- Job: keep two parallel frame rails of a heavy trailer from racking sideways when the tyres scrub in a tight turn.
- Rails: S355 I-sections. Datum is the centre line and the top face of their bottom flanges. Each flange offers a flat ledge from 475 to 547 mm out; the web rises at 547.
- Cross plates stand between the rails. The shortest bay that needs bracing is 660 mm long inside.
- Load: 50 kN of sideways shear in a bay, in either direction.
- Outdoors, with salt and stones.
- One per bay, six bays a trailer, 1,800 a year.

One member per bay has to work in both push and pull, so it must not buckle. I lay it at 29 degrees to the straight crossing, where 50 kN of shear becomes 50 / cos 29 = 57 kN along it.

A 60 × 40 × 5 box tube in S355 has about 835 mm², so the direct stress is 68 MPa. Between the flange edges it is free over 1,086 mm, where its Euler load is about 320 kN. The welds hold it by its underside, 20 mm off its axis, which adds bending: 57 kN × 20 mm on a section modulus of 9,200 mm³ is up to 124 MPa in pull, and about 157 in push, as the tube bows. The most is then 225 MPa, against a yield of 355. A flat bar would take the pull but not the push.

The length is 1,190 with square ends, a plain saw cut. Each end lies about 50 mm on its ledge for the welds, and its corner stops 12 short of the web. Along the rails the tube takes up 629 mm, so one length fits even the 660 bay. It lies on its wide side, is welded to both flanges and painted with the frame.

The part in CadQuery (millimetres):

```python
"""Diagonal. x runs along the tube; the origin is the tube's centre, 20 above the ledges that it lies on."""

import cadquery as cq

DIAGONAL_L, DIAGONAL_W, DIAGONAL_H = 1190, 60, 40
TUBE_WALL = 5

width = DIAGONAL_W
height = DIAGONAL_H
wall = TUBE_WALL
length = DIAGONAL_L

outer = cq.Workplane("YZ").box(width, height, length).edges("|X").fillet(2 * wall)
inner = (
    cq.Workplane("YZ")
    .box(width - 2 * wall, height - 2 * wall, length)
    .edges("|X")
    .fillet(wall)
)

result = outer.cut(inner)
```
